This cover seals and insulates a valve's solenoid coil to IP65, and carries its plug. From the solenoid's axis and the valve housing's end face (x = 0), it encloses a yoke 40.4 mm wide and 40 mm high from x = 2.5 to 44.7, which must seat on a 25 mm steel flange, an earth blade at x = 7.5, and live blades at x = 16.5, y = ±9, whose arms rise to z = 28.5 and whose tips, at z = 42.5, must stand out 11.5 mm; a 28.5 mm square gasket and an M3 insert centre on x = 16.5, a 25 x 1.5 O-ring lies round the flange, a 5.5 mm hole 3.5 mm deep in the housing at z = -17.5 can stop rotation, and a nut clamps at x = 46 with 4 Nm and squeezes a 21.5 x 1.5 O-ring, which lies round the tube, against the cover's end. The manifold lies at z = -23, the housing is 45 mm wide, the 22 mm tube must slide out, and the coil may be live all day; 100,000 a year.

A coil that stays on all day needs a cover that won't soften, so BMC, a thermoset, is moulded straight over winding, yoke and blades. It leaves no joint for water on the outside, and the O-rings at both ends keep water out of the bore, where yoke and bobbin lie bare.

The block is 43 mm high and at most 43.7 mm wide, the taper being draft. It clears the manifold by 1.5 mm and stays inside the housing's width. A pedestal, 29.2 mm square at its top, rises to z = 31. It buries the blades' arms under 2.5 mm of resin and supports the whole gasket.

The casing starts 0.3 mm off the housing. If it touched first, the yoke couldn't seat on the flange and earth it. The recess for the O-ring leaves 1.2 mm for the 1.5 mm cord, a squeeze of 20%.

A 5 mm peg takes the nut's torque. At 17.5 mm from the axis, 4 Nm gives 229 N, and with a lever of 1.55 mm that bends its root with about 29 MPa.

The part in CadQuery (millimetres):

```python
"""Coil casing."""

import cadquery as cq

DRAFT = 0.6  # of moulded walls
PEG_D = 5
PEG_L = 2.5
PEG_DROP = 17.5
POLE_FLANGE_D = 25
POLE_FLANGE_T = 2.5
TUBE_D = 22
COIL_L, COIL_W, COIL_TOP_W, COIL_R = 46, 43, 43.7, 1
PLUG_AT, PEDESTAL_W, PEDESTAL_TOP, PEDESTAL_R, PEDESTAL_FILLET = 16.5, 29.5, 31, 1.5, 0.6
COIL_BORE, COIL_RECESS_D = TUBE_D + 0.1, POLE_FLANGE_D + 0.4
COIL_GAP = 0.3  # the casing stands off the body, so that the yoke seats on the pole's flange and earths the tube
COIL_RING_SEAT_D = 29
COIL_RING_ROOM = 1.2
YOKE_AT, YOKE_L, YOKE_W, YOKE_H, YOKE_BUILD, YOKE_R = POLE_FLANGE_T, 42.2, 40.4, 40, 2.7, 1
YOKE_SLIT, YOKE_SLIT_Y, WINDOW_W = 1.5, -5, YOKE_W - 2 * YOKE_BUILD  # the slit lies beside the earth blade
BOBBIN_AT, BOBBIN_L = YOKE_AT + YOKE_BUILD, YOKE_L - 2 * YOKE_BUILD
BOBBIN_D, BARREL_D, FLANGE_T, FLANGE_ROOT_T = 36, 24.1, 1, 1.1
POCKET_L, POCKET_W, POCKET_TOP, LUG_W = 3.1, 3.6, 26, 5  # a pocket for each live blade, on a lug of the flange
POCKET_X = BOBBIN_AT + FLANGE_T - POCKET_L / 2
WINDING_D = 32.4
TAPE_T = 0.1
TAIL_D, TAIL_FEET = 0.5, (8, 11.5)  # start and finish of the wire, twisted five-fold
BLADE_W, BLADE_T, BLADE_PITCH, BLADE_OUT, EARTH_LEAD = 6.3, 0.8, 18, 11.5, 1.5  # EN 175301-803 form A
BLADE_TIP, BLADE_HOLE_D, BLADE_HOLE_Z, BLADE_BEND_R = 1, 2.5, 26.5, 0.8
BLADE_FOOT, BLADE_FOOT_W, BLADE_ARM_TOP = 22.6, 1.4, 28.5
BLADE_TOP, EARTH_FOOT_L = PEDESTAL_TOP + BLADE_OUT, PLUG_AT - BLADE_PITCH / 2 - YOKE_AT
INSERT_D, INSERT_L = 4, 8  # M3
UP = (True, True, False)


def window():
    """The room inside the yoke."""
    return (
        cq.Workplane(origin=(YOKE_AT + YOKE_L / 2, 0, 0))
        .box(BOBBIN_L, WINDOW_W, 2 * BOBBIN_D)
        .edges("|Z").fillet(YOKE_R)
    )


def make_yoke():
    """The yoke, its slit shut by the bobbin's ribs up to the winding's top."""
    slit = (
        cq.Workplane(origin=(COIL_L / 2, YOKE_SLIT_Y, WINDING_D / 2))  # breaks the eddy currents round the tube
        .box(COIL_L, YOKE_SLIT, YOKE_H, centered=UP)
    )
    return (
        cq.Workplane(origin=(YOKE_AT + YOKE_L / 2, 0, 0))
        .box(YOKE_L, YOKE_W, YOKE_H)
        .edges("|Z").fillet(YOKE_R + YOKE_BUILD)
        .cut(window())
        .cut(slit)
    )


def between_flanges(bore, outside):
    """A ring that fills the bobbin from flange to flange."""
    low, high = [FLANGE_ROOT_T - (FLANGE_ROOT_T - FLANGE_T) * (d - BARREL_D) / (BOBBIN_D - BARREL_D) for d in (bore, outside)]
    return (
        cq.Workplane()
        .polyline([(BOBBIN_AT + low, bore / 2), (BOBBIN_AT + BOBBIN_L - low, bore / 2),
                   (BOBBIN_AT + BOBBIN_L - high, outside / 2), (BOBBIN_AT + high, outside / 2)])
        .close()
        .revolve(360, (0, 0, 0), (1, 0, 0))
    )


def make_bobbin():
    """The bobbin, wound and taped."""
    lug_h = (YOKE_H - BARREL_D) / 2
    lugs = (
        cq.Workplane("YZ", origin=(BOBBIN_AT, 0, (YOKE_H - lug_h) / 2))
        .placeSketch(cq.Sketch().rarray(BLADE_PITCH, 1, 2, 1).trapezoid(LUG_W, lug_h, 88))
        .extrude(FLANGE_T)
    )
    pockets = (
        cq.Workplane(origin=(POCKET_X, 0, YOKE_H / 2))
        .rarray(1, BLADE_PITCH, 1, 2)
        .rect(POCKET_L, POCKET_W)
        .extrude(POCKET_TOP - YOKE_H / 2, taper=DRAFT)
    )
    bobbin = (
        cq.Workplane("YZ", origin=(BOBBIN_AT, 0, 0))
        .circle(BOBBIN_D / 2)
        .extrude(BOBBIN_L)
        .intersect(window())  # flats that fit the yoke's window
        .cut(between_flanges(WINDING_D + 2 * TAPE_T, BOBBIN_D))
        .union(lugs)
        .union(pockets)
    )
    # The wire's ends rise to the blades in grooves of the flange; they are drawn square
    for side, foot in zip((-1, 1), TAIL_FEET):
        tail = (
            cq.Workplane(origin=(BOBBIN_AT + FLANGE_ROOT_T - TAIL_D / 2, side * (BLADE_PITCH + BLADE_T + TAIL_D) / 2, foot))
            .box(TAIL_D, TAIL_D, BLADE_ARM_TOP - foot, centered=UP)
        )
        bobbin = bobbin.union(tail)
    return bobbin


BLADE_OUTLINE = [(POCKET_X - BLADE_FOOT_W / 2, BLADE_FOOT), (POCKET_X + BLADE_FOOT_W / 2, BLADE_FOOT),
                 (POCKET_X + BLADE_FOOT_W / 2, POCKET_TOP), (PLUG_AT + BLADE_W / 2, POCKET_TOP),
                 (PLUG_AT + BLADE_W / 2, BLADE_TOP), (PLUG_AT - BLADE_W / 2, BLADE_TOP),
                 (PLUG_AT - BLADE_W / 2, BLADE_ARM_TOP), (POCKET_X - BLADE_FOOT_W / 2, BLADE_ARM_TOP)]


def make_blade():
    return (
        cq.Workplane("XZ")
        .polyline(BLADE_OUTLINE)
        .close()
        .extrude(BLADE_T / 2, both=True)
        .edges("|Y")
        .filter(lambda e: e.Center().x > PLUG_AT or e.Center().z > BLADE_ARM_TOP - BLADE_TIP)
        .fillet(BLADE_TIP)
    )


def make_earth_blade():
    foot, top = YOKE_H / 2, BLADE_TOP + EARTH_LEAD
    bend_x, bend_top = -BLADE_T / 2 - BLADE_BEND_R, foot + BLADE_T + BLADE_BEND_R
    hole = (
        cq.Workplane("YZ", origin=(0, 0, BLADE_HOLE_Z))  # the resin keys through it
        .circle(BLADE_HOLE_D / 2)
        .extrude(BLADE_T, both=True)
    )
    return (
        cq.Workplane("XZ")
        .moveTo(-EARTH_FOOT_L, foot)
        .lineTo(bend_x, foot)
        .tangentArcPoint((BLADE_T / 2, bend_top), relative=False)
        .lineTo(BLADE_T / 2, top)
        .lineTo(-BLADE_T / 2, top)
        .lineTo(-BLADE_T / 2, bend_top)
        .tangentArcPoint((bend_x, foot + BLADE_T), relative=False)
        .lineTo(-EARTH_FOOT_L, foot + BLADE_T)
        .close()
        .extrude(BLADE_W / 2, both=True)
        .edges("|X and >Z").fillet(BLADE_TIP)
        .cut(hole)
    )


def coil_core():
    """All that the casing is moulded over."""
    nut = cq.Workplane(origin=(PLUG_AT, 0, PEDESTAL_TOP)).circle(INSERT_D / 2).extrude(-INSERT_L)
    return (
        make_yoke()
        .union(make_bobbin())
        .union(make_earth_blade().translate((PLUG_AT - BLADE_PITCH / 2, 0, 0)))
        .union(make_blade().translate((0, -BLADE_PITCH / 2, 0)))
        .union(make_blade().translate((0, BLADE_PITCH / 2, 0)))
        .union(nut)
    )


half = COIL_W / 2
pedestal = (
    cq.Workplane(origin=(PLUG_AT, 0, half))
    .placeSketch(cq.Sketch().rect(PEDESTAL_W, PEDESTAL_W).vertices().fillet(PEDESTAL_R))
    .extrude(PEDESTAL_TOP - half, taper=1)
)
peg = (
    cq.Workplane("YZ", origin=(COIL_GAP, 0, -PEG_DROP))
    .circle(PEG_D / 2)
    .extrude(-PEG_L - COIL_GAP, taper=2)
)
casing = (
    cq.Workplane("YZ", origin=(COIL_GAP, 0, 0))
    .placeSketch(cq.Sketch().trapezoid(COIL_TOP_W, COIL_W, 90 - DRAFT, angle=180))
    .extrude(COIL_L - COIL_GAP)
    .edges().fillet(COIL_R)
    .union(pedestal)
    .edges(cq.selectors.BoxSelector(
        (PLUG_AT - PEDESTAL_W / 2 - 0.1, -PEDESTAL_W / 2 - 0.1, half - 0.1),
        (PLUG_AT + PEDESTAL_W / 2 + 0.1, PEDESTAL_W / 2 + 0.1, half + 0.1),
        boundingbox=True,
    ))
    .fillet(PEDESTAL_FILLET)
    .union(peg)
)
for d, start, length in [(COIL_RING_SEAT_D, 0, COIL_RING_ROOM), (COIL_RECESS_D, 0, YOKE_AT), (BARREL_D, YOKE_AT, YOKE_L), (COIL_BORE, 0, COIL_L)]:
    casing = casing.cut(cq.Workplane("YZ", origin=(start, 0, 0)).circle(d / 2).extrude(length))

result = casing.cut(coil_core())
```
